Air on this piston closes two spread jaw tips and so frees a rod clamp. Depths count from the cylinder's closed end.
- Aluminium cylinder, bore 32 mm. Vented, the piston rests against the closed end; air enters through its middle.
- Without air, a screw in the inlet frees the clamp: its 6 mm pin presses on the middle of the crown, and holds the piston 16 down when the screw's collar is home.
- Closed, the tips form a cone: 8.3 mm across at its end, 20 deep, edge rounded by 3 mm, widening by 17° a side to 19 mm at 37.5 deep. They must be closed with the piston 16.4 down. Vented, they spread to about 11 mm, and worn ones to as much as 23 mm.
- A return spring, 30.4 mm outside and 26.4 inside, pushes back with 57 N vented and 80 N at 16 down, where it needs 20.5 mm above its seat at 58.5 deep.
- The jaws resist with about 100 N, the O-ring (27.5 x 2.5) with up to 30 N.
- It must work from 3 bar, bear 10 bar, and slide dry from -10 to +80 °C.
- 5,000 a year.

At 3 bar the 32 mm bore gives 241 N against 210 N, so friction must stay low. Acetal slides dry on aluminium and on the jaws. It is turned from rod, because a mould's parting line would cross the seal.

Acetal grows by about 0.2 mm at 80 °C, so the piston is 31.6 mm across. It is 22 mm long, which leaves the spring its 20.5 mm. The groove squeezes the O-ring by only a tenth, from 2.5 to 2.25 mm.

A recess 25 mm across and 0.5 mm deep in the crown lets air spread at once: 147 N at 3 bar, against 87 N of spring and O-ring. Without it, air would act at first on little more than the inlet's area.

The cup matches the 17° cone and widens at 32° a side to 23.7 mm at its mouth. Vented, the mouth still covers the tips by 2 mm, so it gathers them as it moves.

The model, in FreeCAD:

```python
"""Release piston: z = 0 on its crown, and the cup opens to -z.

CEILING, RELEASE_TOP, CONE_START and the z of cone_d count up from the clamped rod's axis, which lies 77.5 below the cylinder's closed end.
"""

import math
import FreeCAD as App
import Part
from FreeCAD import Vector

RELEASE_BORE, CEILING = 32, 77.5  # 3 bar give 241 N, against 100 for the jaws, 80 for the return spring and 30 for the O-ring
RELEASE_STROKE = 16
RELEASE_D, RELEASE_L, RELEASE_CROWN = RELEASE_BORE - 0.4, 22, 3  # the acetal piston has room to grow, and still slides at 80 C
CROWN_RECESS_D, CROWN_RECESS_L = 25, 0.5  # only the rim stops on the cap, so that air reaches the crown from the start
RELEASE_TOP = CEILING - RELEASE_STROKE
RELEASE_RING = (27.5, 2.5)  # O-ring: bore, cord; it is squeezed by a tenth only, and breaks away at about 20 N
RELEASE_GROOVE_W, RELEASE_LAND = 3.3, 2
CUP_R = 1.5
CONE = 17  # half angle of the jaws' tips and of the cup that closes them
FLARE, FLARE_L = 32, 6.5  # the cup's mouth is steeper, and gathers worn jaws
RELEASE_SPARE = 0.4  # with the screw's collar home the rod is free, and the cup is still so far from wedging on the jaws
NECK_D = 19
CONE_START = 40


def tan(degrees):
    return math.tan(math.radians(degrees))


def half_section(points):
    """Half of a turned shape from (diameter, z) points."""
    corners = [Vector(d / 2, 0, z) for d, z in points]
    return Part.Face(Part.makePolygon(corners + corners[:1]))


def cone_d(z):
    """The diameter of the closed jaws' tips at z."""
    return NECK_D - 2 * (z - CONE_START) * tan(CONE)


def cup_d(z):
    """The release piston's cup fits the closed tips; z = 0 on its crown."""
    return cone_d(RELEASE_TOP + z - RELEASE_SPARE)


FLARE_Z = FLARE_L - RELEASE_L
CUP_MOUTH_D = cup_d(FLARE_Z) + 2 * FLARE_L * tan(FLARE)

groove_d, groove_low = RELEASE_RING[0], -RELEASE_LAND - RELEASE_GROOVE_W
piston = half_section([
    (0, -RELEASE_CROWN), (cup_d(-RELEASE_CROWN), -RELEASE_CROWN), (cup_d(FLARE_Z), FLARE_Z), (CUP_MOUTH_D, -RELEASE_L), (RELEASE_D - 0.6, -RELEASE_L), (RELEASE_D, 0.3 - RELEASE_L),
    (RELEASE_D, groove_low), (groove_d, groove_low), (groove_d, -RELEASE_LAND), (RELEASE_D, -RELEASE_LAND),
    (RELEASE_D, -0.8), (RELEASE_D - 1.6, 0), (0, 0)]).revolve(Vector(0, 0, 0), Vector(0, 0, 1), 360)
cup_floor = [e for e in piston.Edges if isinstance(e.Curve, Part.Circle) and abs(e.CenterOfMass.z + RELEASE_CROWN) < 1e-3]
piston = piston.makeFillet(CUP_R, cup_floor)
piston = piston.cut(Part.makeCylinder(CROWN_RECESS_D / 2, CROWN_RECESS_L, Vector(0, 0, -CROWN_RECESS_L)))

result = piston
Part.show(result)
```
